This shelf ties a moored winch's floats to its four legs. Datum: the winch's vertical axis and the shelf's top face.

The legs are 32 mm stainless tubes at (±342, ±342). A bonded foam stack, 910 mm across and 350 mm high, with a 250 mm well down its middle, stands on the shelf. M10 rods hold it at (±117, ±117), up to a latch plate on top, and at (±295, ±295), where they clamp its lower 250 mm. A bracket hangs below on M8 screws at (−5, 75) and (85, 75). A 3.8 mm rope rises at the centre. Cables with 22 mm plugs pass at (0, −85).

In water the foam pulls up with 1.5 kN. In a rare recovery the winch hangs in air from the four inner rods: 4.3 kN. Sea water must drain freely, and the legs lead to the zinc anodes. Five a year; keep it light.

Four legs and a wide, flat load call for a folded tray. It is 4 mm 304, laser-cut and bent, and welds to the legs without brackets.

The four edges fold down 40 mm, at 688 mm over all, and make beams whose ends meet the legs. The corners stay open round the tubes. The outer rod holes lie close to the legs, so the foam's lift hardly bends the plate. In a recovery the inner rods pull the middle up against the foam, which spreads the load to the outer rods; that wants a proof load.

Four windows of 320 × 95 mm save 0.121 m² × 4 mm of steel, nearly 4 kg. The foam covers them, so they drain nothing; the well empties through the holes for the rope and the cables. The rope has a 40 mm hole. The cables have one of 60 mm, so that their plugs pass. Rod holes are 11 mm and bracket holes 9 mm.

The part in FreeCAD (millimetres):

```python
"""Float shelf."""

import math
import FreeCAD as App
import Part
from FreeCAD import Vector

THIN = 4                                # stainless plate
BEND_R = 5                              # inside radius on the brake
ROOT_GAP = 0.1
CLEAR = {4: 4.5, 5: 5.5, 6: 6.6, 8: 9, 10: 11}
CAGE_D = 32
CAGE_R = 484
LEG = CAGE_R / math.sqrt(2)
PAN_HALF = 344
PAN_LIP = 40
PAN_ROOT = LEG - CAGE_D / 2 - ROOT_GAP
WINCH_TIES = [(x, y) for x in (-117, 117) for y in (-117, 117)]   # hold the latch plate
CORNER_TIES = [(x, y) for x in (-295, 295) for y in (-295, 295)]   # take the floats' lift to the legs
HANGER_BOLTS = [(-5, 75), (85, 75)]
SHELF_WAY = (0, -85)
SHELF_WAY_D = 60
Z = Vector(0, 0, 1)


def strip():
    """The bent lip on the +x side, along the whole edge of the plate."""
    def at(u, v):
        return Vector(u, -PAN_ROOT, v)

    u, v = PAN_HALF - THIN - BEND_R, -THIN - BEND_R   # centre of the bend
    inner, outer = BEND_R, BEND_R + THIN
    c = math.sqrt(0.5)
    section = Part.Wire([
        Part.makeLine(at(PAN_ROOT, 0), at(u, 0)),
        Part.Arc(at(u, 0), at(u + outer * c, v + outer * c), at(PAN_HALF, v)).toShape(),
        Part.makeLine(at(PAN_HALF, v), at(PAN_HALF, -PAN_LIP)),
        Part.makeLine(at(PAN_HALF, -PAN_LIP), at(PAN_HALF - THIN, -PAN_LIP)),
        Part.makeLine(at(PAN_HALF - THIN, -PAN_LIP), at(PAN_HALF - THIN, v)),
        Part.Arc(at(PAN_HALF - THIN, v), at(u + inner * c, v + inner * c), at(u, -THIN)).toShape(),
        Part.makeLine(at(u, -THIN), at(PAN_ROOT, -THIN)),
        Part.makeLine(at(PAN_ROOT, -THIN), at(PAN_ROOT, 0)),
    ])
    return Part.Face(section).extrude(Vector(0, 2 * PAN_ROOT, 0))


def cut_outs(holes=(), windows=(), radius=15):
    """Cutters for round holes (u, v, d) and windows (u0, u1, v0, v1) through the plate."""
    bottom, height = -THIN - 1, THIN + 2
    tools = [Part.makeCylinder(d / 2, height, Vector(u, v, bottom)) for u, v, d in holes]
    for u0, u1, v0, v1 in windows:
        box = Part.makeBox(u1 - u0, v1 - v0, height, Vector(u0, v0, bottom))
        tools.append(box.makeFillet(radius, [e for e in box.Edges if e.BoundBox.ZLength > height / 2]))
    return tools


SHELF_CUTS = ([(x, y, CLEAR[10]) for x, y in WINCH_TIES + CORNER_TIES] + [(x, y, CLEAR[8]) for x, y in HANGER_BOLTS] + [(0, 0, 40), (*SHELF_WAY, SHELF_WAY_D)],
              [(-160, 160, 200, 295), (-160, 160, -295, -200), (200, 295, -160, 160), (-295, -200, -160, 160)])

plate = Part.makeBox(2 * PAN_ROOT, 2 * PAN_ROOT, THIN, Vector(-PAN_ROOT, -PAN_ROOT, -THIN))
plate = plate.cut(cut_outs(*SHELF_CUTS))
lip = strip()

result = plate.multiFuse([lip.rotated(Vector(0, 0, 0), Z, a) for a in (0, 90, 180, 270)]).removeSplitter()
Part.show(result)
```
